A side port for a small vacuum chamber, through which an air valve feeds it.

- The chamber is a 304L tube, 41 mm outside and 37 mm bore. The port stands square to its axis, which is the datum, and its joint must hold vacuum, with no crevice on the inside.
- Its outer end is a KF16 flange: 30 mm outside, recess 17.2 × 2.5 mm, 3 mm rim, 15° back, 19 mm neck, 16 mm bore.
- The clamp on that flange reaches 4.9 mm below the flange's face.
- A guard slides along the chamber under this clamp after the valve is on. Its highest edge is 36.5 mm from the axis, and a slot 22 mm wide, open at the end that leads, lets it pass the port's neck.
- The flange's face may be no more than 48 mm from the axis.
- Inside: oxygen plasma and vacuum down to 1e-6 mbar. An electrode 26 mm across runs along the chamber's axis.
- Make 300 a year.

A joint without a crevice calls for a weld from inside, and the 304L tube then settles the material: 304L as well. The flange and neck are turned from bar, with face and recess in one chucking so that the seal runs true.

The length comes from the guard. Its edge at 36.5 mm plus 4.9 mm for the clamp puts the face at 41.4 mm or more from the axis. I set it at 42.55 mm, which leaves about 1.2 mm to slide the guard through and stays below 48.

The inner end is milled to the chamber's 37 mm bore, so it finishes flush. Nothing stands out toward the electrode, and the whole seam lies open to a torch from inside. The neck is therefore 24.1 mm from face to cope at its shortest and 26.7 mm at its longest. Its 1.5 mm wall is close to the tube's 2 mm, which suits the weld.

CAD program (FreeCAD, mm):

```python
"""Branch. KF16 stub, coped flush with the chamber's bore."""

from math import radians, tan

import FreeCAD as App
import Part
from FreeCAD import Vector

KF40, KF16 = (55, 41.2, 44, 37), (30, 17.2, 19, 16)
KF_RIM = 3
KF_RECESS = 2.5
KF_WEB = 3.9
KF_SLOPE = tan(radians(15))
BRANCH_JOINT = 44.5
BRANCH_REACH = BRANCH_JOINT - KF_WEB / 2  # flange face to the chamber's axis


def kf_outline(size):
    """A KF flange's half section from its bore to its neck; the face lies on z = 0."""
    od, recess, neck, bore = (d / 2 for d in size)
    return [(bore, KF_RECESS), (recess, KF_RECESS), (recess, 0), (od, 0), (od, KF_RIM), (neck, KF_RIM + KF_SLOPE * (od - neck))]


def turned(*outline):
    """A half section (r, z), revolved about Z."""
    points = [Vector(r, 0, z) for r, z in outline]
    profile = Part.Face(Part.makePolygon(points + points[:1]))
    return profile.revolve(Vector(0, 0, 0), Vector(0, 0, 1), 360)


branch = turned(*kf_outline(KF16), (KF16[2] / 2, BRANCH_REACH), (KF16[3] / 2, BRANCH_REACH))
chamber_bore = Part.makeCylinder(KF40[3] / 2, KF16[0], Vector(-KF16[0] / 2, 0, BRANCH_REACH), Vector(1, 0, 0))
branch = branch.cut(chamber_bore)

result = branch
Part.show(result)
```
